A hollow 100 W motor stands on a robot's forearm plate, and this part holds its stator, lower bearing and grease seal. With the plate's top at zero, it is centred by a 44 mm through bore and sealed by an O-ring of 48 mm bore in the plate. M3 threads for it lie on a 70 mm circle at 60°, 120°, 240° and 300°.

The stator is 50 × 30 mm, from height 18, with an air gap of 0.6 mm. The bearing, 37 × 7 mm, starts at −1; the seal, 38 × 7 mm, ends at −3. A cap with a 50 mm spigot closes the top at 62, with M3 screws on a 56 mm circle at 45°, 135°, 225° and 315°. Four other screws in the plate, on a 74 mm circle at the same angles, must stay reachable. Toward 0° come a cable socket, with a 7.8 mm neck and a 25 × 10 mm flange held by two M3 screws 18.4 mm apart, and, 37 mm out, an air fitting. Peak torque is 0.96 N m; 500 a year.

A 0.6 mm air gap leaves little room for error, so the stator's bore and the lower bearing's seat are turned in one chucking. The cap's spigot enters the same 50 mm bore, which lines up the upper bearing too. Aluminium 6061 leads the winding's heat into the plate.

The stator rests on a ledge 1.2 mm wide, of which a 0.4 mm chamfer leaves 0.8 mm flat. A 43.97 mm spigot reaches 10.5 mm down into the plate and holds the seal. The body is 62 mm across on a 78 mm foot, 5 mm thick; four open notches in the foot clear a key's way to the screws beneath.

A flat 28.5 mm from the axis makes a seat for the socket and frees the air fitting. The leads lie in an 8 mm slot, open at the top, so the wired stator drops in with its socket attached. The thinnest spots are the 1.5 mm walls beside the cap's M3 threads.

The part in CadQuery (millimetres):

```python
"""R motor housing."""

import math
import cadquery as cq


def ring_of(pcd, turns):
    return [(pcd / 2 * math.cos(math.radians(a)), pcd / 2 * math.sin(math.radians(a))) for a in turns]


def spaced(count, first=0):
    return [first + 360 * k / count for k in range(count)]


FIT = 0.03
PITCH = {2.5: 0.45, 3: 0.5, 4: 0.7, 5: 0.8, 8: 1.25}
CLEAR = {3: 3.4, 4: 4.5, 5: 5.5, 8: 9}
GEAR_OUTER_PCD = 74
GEAR_TURNS = spaced(12, 15)
ROTOR_BEARING = (25, 37, 7)
GEAR_PASS = 44
R_LONG_TURNS = GEAR_TURNS[1::3]
R_CASE_D, R_CASE_H, R_FOOT, R_FLAT = 62, 62, 5, 28.5
R_NOTCH = 8  # the plate's four screws on the 74 mm circle go in through notches in the motor's foot
STATOR_D = 50
STATOR_Z = 18
R_LOW_BEARING = -1
MOTOR_SEAL = (28, 38, 7)
MOTOR_SEAL_Z = -3
R_CASE_START = MOTOR_SEAL_Z - MOTOR_SEAL[2] - 0.5
R_CASE_OUTER = [(GEAR_PASS - FIT, 0), (78, R_FOOT), (R_CASE_D, R_CASE_H)]
R_CASE_INNER = [(MOTOR_SEAL[1], MOTOR_SEAL_Z), (33, R_LOW_BEARING), (ROTOR_BEARING[1], 8), (STATOR_D - 2.4, STATOR_Z), (STATOR_D, R_CASE_H)]
R_FOOT_BOLTS, R_CAP_BOLTS = ring_of(70, (60, 120, 240, 300)), ring_of(56, spaced(4, 45))
R_CAP_TAP_D, R_CAP_TAP_DEEP, R_CAP_TAP_DRILLED = 3, 9, 11.5
R_SOCKET_Z = 56
LEAD_SLOT = 8
SOCKET_BOLTS = (-9.2, 9.2)
R_CASE_WALL = R_FLAT - STATOR_D / 2
SLOT_PAST, SOCKET_TAP_PAST = 1, 3.5  # so much deeper than the wall, slot and threads are through its curve


def corners(start, rows):
    points = []
    for d, to in rows:
        points += [(d / 2, start), (d / 2, to)]
        start = to
    return points


def outline(start, outer, inner, edge=0.5):
    """A turned piece's half section as (radius, height): up the outside, down the inside. Edges are chamfered, but for those of narrow grooves."""
    loop = corners(start, outer) + corners(start, inner)[::-1]
    at = lambda k: cq.Vector(*loop[k % len(loop)])
    turn = lambda k: (at(k) - at(k - 1)).normalized().cross((at(k + 1) - at(k)).normalized()).z
    points = []
    for k, (r, z) in enumerate(loop):
        back, on = at(k - 1) - at(k), at(k + 1) - at(k)
        at_groove = any(turn(k + s) < 0 and turn(k + 2 * s) < 0 for s in (-1, 1))
        size = min(edge, 0.35 * back.Length, 0.35 * on.Length)
        if turn(k) > 0.9 and not at_groove and size > 0.15:
            points += [(p.x, p.y) for p in (at(k) + back.normalized() * round(size, 1), at(k) + on.normalized() * round(size, 1))]
        else:
            points.append((r, z))
    return points


def holes(spots, z, d, deep):
    """Holes down from a face at height z."""
    return cq.Workplane("XY", origin=(0, 0, z)).pushPoints(spots).circle(d / 2).extrude(-deep)


case = (
    cq.Workplane("XZ")
    .polyline(outline(R_CASE_START, R_CASE_OUTER, R_CASE_INNER))
    .close()
    .revolve(360, (0, 0), (0, 1))
)
case = case.cut(cq.Workplane("XY").box(40, 120, 200, centered=(False, True, True)).translate((R_FLAT, 0, 0)))
case = case.cut(holes(R_FOOT_BOLTS, R_FOOT, CLEAR[3], R_FOOT))

notches = (
    cq.Workplane("XY")
    .polarArray((GEAR_OUTER_PCD + R_NOTCH) / 2, R_LONG_TURNS[0], 360, len(R_LONG_TURNS))
    .slot2D(2 * R_NOTCH, R_NOTCH)
    .extrude(R_FOOT)
)
case = case.cut(notches)

case = case.cut(holes(R_CAP_BOLTS, R_CASE_H, R_CAP_TAP_D, R_CAP_TAP_DEEP))
case = case.cut(holes(R_CAP_BOLTS, R_CASE_H, R_CAP_TAP_D - PITCH[R_CAP_TAP_D], R_CAP_TAP_DRILLED))

# In the R motor's flat: a slot for the leads, open to the rim above, and a tapped hole on each side of it.
slot = (
    cq.Workplane("YZ", origin=(R_FLAT, 0, R_SOCKET_Z + LEAD_SLOT))
    .slot2D(3 * LEAD_SLOT, LEAD_SLOT, 90)
    .extrude(-R_CASE_WALL - SLOT_PAST)
)
threads = (
    cq.Workplane("YZ", origin=(R_FLAT, 0, R_SOCKET_Z))
    .pushPoints([(y, 0) for y in SOCKET_BOLTS])
    .circle(3 / 2)
    .extrude(-R_CASE_WALL - SOCKET_TAP_PAST)
)
case = case.cut(slot).cut(threads)

result = case
```
